The blade spindle of our marble cutter saw is built up on the bench in its own carrier, which then goes into the aluminium gear case from the blade side. Please design that carrier.

Datums are the spindle axis and the case's seat face, plus toward the motor.

- Case: bore 37 mm, 13 mm deep; two M5 threads 27 mm from the axis, on a line tilted 8 degrees, front end down. A gasket 0.45 mm thick when squeezed lies on the seat face.
- Bearing 6002 (32 mm outside), from −0.5 to +8.5 mm, held both ways.
- Felt ring, 27.4 x 2 mm, on the blade side of the bearing, round a 19 mm spindle collar.
- Turning blade flange, 36 mm across, at −4.8 mm; blade at −8.8 mm.
- The saw's shoe passes 22 mm below the axis.

A pinched blade makes the gear push the spindle toward the motor with 101 N. Stone dust is thick on the blade side, grease on the other. Volume is 60,000 a year.

Everything here is stacked round one axis, so the part is a stepped sleeve with two ears. It is die cast in A380, which grows with heat like the aluminium case. The bearing seat and the 36.98 mm spigot are then turned in one clamping, so they run true to each other.

The bearing goes in from the motor end against a shoulder, and a ring in a 33.7 mm groove holds it. The 101 N thrust bears on the groove's side with 101 / (π × 32.85 × 0.85) = 1.2 MPa. It also pulls the flange onto its seat, so the screws do not carry it. The wall is 2.5 mm, and 1.6 mm at the groove.

The felt sits in a 27 mm seat, which squeezes it, behind a 1.2 mm lip. The lip's 20 mm hole clears the collar by 0.5 mm all round.

The round flange is 43 mm across and passes 0.5 mm above the shoe. The ears are 3.05 mm thick, so 3.7 mm screw heads stay 1.6 mm from the blade.

The part in CadQuery (millimetres):

```python
"""Bearing box, about the spindle axis: X forward, Y up, Z toward the motor, with the case's seat face at Z = 10."""

from math import cos, radians, sin
import cadquery as cq


def polar(r, angle, about=(0, 0)):
    return about[0] + r * cos(radians(angle)), about[1] + r * sin(radians(angle))


BEARINGS = {"6002": (15, 32, 9), "606": (6, 17, 6), "629": (9, 26, 8), "608": (8, 22, 7)}
MOTOR_ANGLE = 82
BOX_Z = 6
EAR_FACE = 6.5
FELT_Z = 7.2
SEAT_Z = 10
MAIN_Z = 9.5
GEAR_Z = 18.5
LEAD_IN = 0.3
BOX_CLIP = (33.7, -3.2, 1.2)
COLLAR_D = 19
FELT_SEAT = 27
GASKET_SET = 0.45
BOX_D = 43
SPIGOT_D = 37
BOX_END = 22.5
BOX_EAR = 12
BOX_HOLE = 5.5
BOX_SCREW_R = 27
BOX_SCREWS = [polar(BOX_SCREW_R, MOTOR_ANGLE + a) for a in (-90, 90)]


def disc(d, z0, z1):
    return cq.Workplane("XY", origin=(0, 0, z0)).circle(d / 2).extrude(z1 - z0)


def box_flange(z0, z1):
    ears = (
        cq.Workplane("XY", origin=(0, 0, z0))
        .slot2D(2 * BOX_SCREW_R + BOX_EAR, BOX_EAR, MOTOR_ANGLE - 90)
        .extrude(z1 - z0)
    )
    return disc(BOX_D, z0, z1).union(ears)


seat = BEARINGS["6002"][1]
body = box_flange(EAR_FACE, SEAT_Z - GASKET_SET).union(disc(SPIGOT_D - 0.02, BOX_Z, BOX_END))
for d, z in ((COLLAR_D + 1, BOX_Z), (FELT_SEAT, FELT_Z), (seat, MAIN_Z)):  # ISO 15 seat, 6002
    body = body.cut(disc(d, z, BOX_END))
body = body.faces(">Z").edges(cq.selectors.RadiusNthSelector(0)).chamfer(LEAD_IN)
body = body.cut(disc(BOX_CLIP[0], GEAR_Z, GEAR_Z + BOX_CLIP[2] + 0.1))  # groove for a DIN 472 ring

result = body.cut(cq.Workplane("XY").pushPoints(BOX_SCREWS).circle(BOX_HOLE / 2).extrude(BOX_END))
```
